When the lifting deck of a hospital robot is up, fingers could reach the screws beneath it; this part closes that gap all round and travels with the deck. The deck is a 6 mm plate, 490 x 553 mm with R64 corners. It moves through an opening of 500 x 563 mm, R69, on the same centre, in a fixed cover. Along the opening's long sides the cover is already rounding off, and its edge lies 0.7 mm below its top. In normal travel the deck's underside is 36 mm above the cover's top; at its highest, 42 mm. At its lowest it is 37 mm above a steel plate that lies under the opening. No slit may exceed 8 mm. From the deck's centre, M4 threads in its underside lie 234 mm to each side, 63.5 mm forward and 76.5 mm aft. Expect splashes, wiping and light knocks. We need 200 a year.

The height is nearly settled by the travel. At 36 mm the lower edge is level with the cover in normal travel, leaves a slit 6 mm high at the highest point, and stops 1 mm above the steel plate at the lowest. With the 3 mm gap beside it, that slit is 6.7 mm straight across, and 7.3 mm along the long sides, where the cover's edge is lower: still under 8 mm.

I form it from ABS in a hollow tool: 200 a year would not pay for a mould half a metre long, and the shape is a plain tray. The wall is 2.5 mm and leans 1.5° for release, so it is widest at the bottom, 494 x 557 mm. That leaves 3 mm to the opening on every side. The top edge is rounded at R5.

Most of the tray's top is routed away. A flange 19 mm wide remains, which stiffens the ring and lies against the deck's underside. Four 4.5 mm holes in it take the screws.

The part in build123d (millimetres):

```python
"""Deck skirt. Keeps fingers from the jacks, and sinks into the cover.

z = 0 is the deck's underside, -y is forward, and the deck's centre lies at y = -56.5.
"""

import math
from build123d import *

CHASSIS_W, CHASSIS_L, CHASSIS_R = 554, 724, 100
AXLE_Y = -72  # middle of the chassis
DRAFT = 1.5
LEAN = math.tan(math.radians(DRAFT))
TRIM = 2.5  # wall
APRON_W = 494
APRON_FRONT = -335
APRON_BACK = 222
APRON_R = 66
APRON_H = 36
APRON_FLANGE = 20
APRON_SCREWS = [(s * 234, y) for s in (1, -1) for y in (-120, 20)]
CLEAR = {3: 3.4, 4: 4.5, 5: 5.5, 6: 6.6, 8: 9, 10: 11}  # clearance holes
HIGH = (Align.CENTER, Align.CENTER, Align.MAX)


def bore(places, d, depth=None, mode=Mode.SUBTRACT):
    """Round holes in the open builder: from each place down its -z, or right through."""
    with Locations(*places):
        Cylinder(d / 2, depth or 2000, align=HIGH if depth else (Align.CENTER,) * 3, mode=mode)


def plan(inset, z=0):
    """The chassis' outline, set in by inset."""
    with BuildSketch(Plane.XY.offset(z)) as sketch:
        with Locations((0, AXLE_Y)):
            RectangleRounded(CHASSIS_W - 2 * inset, CHASSIS_L - 2 * inset, CHASSIS_R - inset)
    return sketch.sketch


def deck_plan(inset, z=0):
    """The deck skirt's outline, set in by inset."""
    with BuildSketch(Plane.XY.offset(z)) as sketch:
        with Locations((0, (APRON_FRONT + APRON_BACK) / 2)):
            RectangleRounded(APRON_W - 2 * inset, APRON_BACK - APRON_FRONT - 2 * inset, APRON_R - inset)
    return sketch.sketch


def tub(rows, radii=(), shape=plan):
    """A solid through outlines (z, inset); radii: (row, radius) for each rounded edge."""
    with BuildPart() as body:
        loft([shape(inset, z) for z, inset in rows], ruled=True)
        for row, r in radii:
            fillet([e for e in body.edges() if abs(e.bounding_box().min.Z - rows[row][0]) + e.bounding_box().size.Z < 0.01], r)
    return body.part


def apron_body(wall=0, past=0):
    return tub([(z, (z + APRON_H) * LEAN + wall) for z in (-APRON_H - past, -wall)], [(1, 5 - wall)], deck_plan)


with BuildPart() as part:
    add(apron_body())
    add(apron_body(TRIM, 1), mode=Mode.SUBTRACT)
    extrude(deck_plan(APRON_FLANGE, -10), 20, mode=Mode.SUBTRACT)
    bore(APRON_SCREWS, CLEAR[4])

result = part.part
```
